Staff lift a flat X-ray detector in and out of a sliding tray many times a day. The tray may lie flat or stand upright, and then the detector must not fall out. This part holds the rear edge; sprung balls hold the front one.

- Detector: 460 x 460 x 15 mm, 3.8 kg, edge radius 1. The outer 15 mm all round lies outside the image.
- Tray: 3 mm sheet, reaching 40 mm behind the detector's rear edge. It has M4 threads at ±70 mm from the middle, 16 mm behind that edge.
- The rear edge goes in first, at a slant; then the front is pressed down.
- Free height over the tray: 23 mm.
- No tools for the user. 240 a year.

A lip over the rear edge does the holding, and one strip with two bends gives wall, lip and foot together. It is laser-cut and folded from 1.52 mm 5052-H32, 200 mm long.

- **Lip:** it reaches 9 mm over the detector. That is enough to catch it upright, and 6 mm short of the image.
- **Height:** the lip's underside is 16 mm over the tray, 1 mm above the detector, which gives the play to slip the edge in at a slant. The top ends at 17.5 mm, under the 23 allowed.
- **Wall:** it stands at the detector's rear edge and stops it when the tray is pushed home hard.
- **Foot:** 25 mm, turned backward, so the two M4 screws sit behind the detector, where their heads touch nothing.

The part in build123d (millimetres):

```python
"""Cassette stop."""

import math
from functools import cache
from typing import NamedTuple
from build123d import *

SKIN = 1.52
SHEET = 3.04
CHANNEL = 4.76
PLATE = 6.35
BEND_R = {SKIN: 2, SHEET: 3.5, CHANNEL: 5, PLATE: 8}  # inside radius for each gauge
CLEAR = {3: 3.4, 3.5: 4, 4: 4.5, 5: 5.5, 6: 6.6, 8: 9, 10: 11}  # ISO 273
SINK = 2.24  # ISO 10642 head, in diameters
TRAY_Z = 45
CASSETTE = (460, 460, 15)
BACK_STOP = (200, 9, 25, 16)
X, Y, Z = Vector(1, 0, 0), Vector(0, 1, 0), Vector(0, 0, 1)
SIDES = (-1, 1)
CUT = Mode.SUBTRACT
FROM_BASE = (Align.CENTER, Align.CENTER, Align.MIN)


def aim(point, way):
    """A place whose z axis points along way."""
    return Location(Plane(point, x_dir=Y if abs(way.X) > 0.9 else (X - way * way.X).normalized(), z_dir=way))


def blend(before, corner, after, radius):
    """Start, middle and end of the arc that rounds a corner."""
    a, b = (before - corner).normalized(), (after - corner).normalized()
    half = math.radians(a.get_angle(b)) / 2
    reach = radius / math.tan(half)
    return corner + a * reach, corner + (a + b).normalized() * radius * (1 / math.sin(half) - 1), corner + b * reach


def trace(points, closed):
    """Lines and arcs through corners (u, v) or (u, v, radius)."""
    at, stops = [Vector(*p[:2]) for p in points], []
    for k, p in enumerate(points):
        stops.append(blend(at[k - 1], at[k], at[(k + 1) % len(at)], p[2]) if p[2:] and p[2] else (at[k],))
    if all(len(stop) == 1 for stop in stops):
        return Wire.make_polygon(at, close=closed)
    with BuildLine() as line:
        for k, stop in enumerate(stops):
            if len(stop) > 1:
                ThreePointArc(*stop)
            after = stops[(k + 1) % len(stops)][0]
            if (closed or k + 1 < len(stops)) and (after - stop[-1]).length > 1e-4:
                Line(stop[-1], after)
    return line.wire()


def outline(*points):
    """A face inside corners (u, v) or (u, v, radius)."""
    area = sum(a[0] * b[1] - b[0] * a[1] for a, b in zip(points, points[1:] + points[:1]))
    return Face(trace(points if area > 0 else points[::-1], True))


def folded(points, gauge, radius=None):
    """Section of bent sheet: one skin runs through the points, the metal lies to their left."""
    radius, at = radius or BEND_R[gauge], [Vector(*p) for p in points]
    normals = [Z.cross((b - a).normalized()) for a, b in zip(at, at[1:])]
    near, far = [], []
    for p, a, b in zip(at, normals[:1] + normals, normals + normals[-1:]):
        q, turn = p + (a + b) * gauge / (1 + a.dot(b)), a.cross(b).Z
        near.append((p.X, p.Y, 0 if abs(turn) < 1e-6 else radius + gauge * (turn > 0)))
        far.append((q.X, q.Y, 0 if abs(turn) < 1e-6 else radius + gauge * (turn < 0)))
    return outline(*near, *far[::-1])


class Screws(NamedTuple):
    """Like screws. Each place lies under a head, the shank along its -z. The thread starts after grip and runs through wall, or is blind."""

    kind: str
    d: float
    length: float
    grip: float
    wall: float
    places: list

    @property
    def name(self):
        if self[:2] in NUT_SIZES:
            return f"{self.kind} M{self.d}"
        return f"{self.kind} M{self.d}x{self.length}".replace("Tapping screw M", "Tapping screw ")

    def at(self, *frames):
        return self._replace(places=[frame * place for frame in frames for place in self.places])

    def within(self, frame):
        return self.at(frame.inverse())

    def only(self, *which):
        return self._replace(places=[self.places[k] for k in which])

    def __add__(self, other):
        return self._replace(places=self.places + other.places)


BUTTON = "Button screw"
SUNK = "Countersunk screw"
HEX_NUT, THIN_NUT, NYLON_NUT = "Nut", "Thin nut", "Nylon nut"
NUT_SIZES = {(HEX_NUT, 8): (13, 6.8), (THIN_NUT, 5): (8, 2.5), (THIN_NUT, 8): (13, 4), (THIN_NUT, 16): (24, 8), (THIN_NUT, 20): (30, 10), (NYLON_NUT, 5): (8, 6.2), (NYLON_NUT, 6): (10, 7)}  # flats, height


def screws(kind, d, length, grip, wall, way, points):
    return Screws(kind, d, length, grip, wall, [aim(p, -way) for p in points])


def down(depth):
    return Pos(0, 0, -depth) * Rot(180, 0, 0)


def clearance(*patterns):
    """Plain or countersunk holes for the patterns' shanks."""
    for s in patterns:
        with Locations(*(p * down(-1) for p in s.places)):
            Cylinder(CLEAR[s.d] / 2, s.grip + 1, align=FROM_BASE, mode=CUT)
        if s.kind == SUNK:
            with Locations(*(p * down(0) for p in s.places)):
                Cone(SINK * s.d / 2, CLEAR[s.d] / 2, (SINK * s.d - CLEAR[s.d]) / 2, align=FROM_BASE, mode=CUT)


BACK_STOP_SCREWS = screws(BUTTON, 4, 8, SKIN, SHEET, -Z, [(side * 70, CASSETTE[1] / 2 + 16, TRAY_Z + SKIN) for side in SIDES])


@cache
def make_cassette_stop():
    """The detector's rear edge goes under its lip; then the front edge is pressed down past the sprung balls.

    The tray's top lies at z = 45 and the detector's rear edge at y = 230; +y points backward.
    """
    (length, lip, foot, high), edge = BACK_STOP, CASSETTE[1] / 2
    with BuildPart() as stop:
        with BuildSketch(Plane.YZ):
            add(folded([(edge - lip, TRAY_Z + high), (edge, TRAY_Z + high), (edge, TRAY_Z), (edge + foot, TRAY_Z)], SKIN))
        extrude(amount=length / 2, both=True)
        clearance(BACK_STOP_SCREWS)
    return stop.part


result = make_cassette_stop()
```
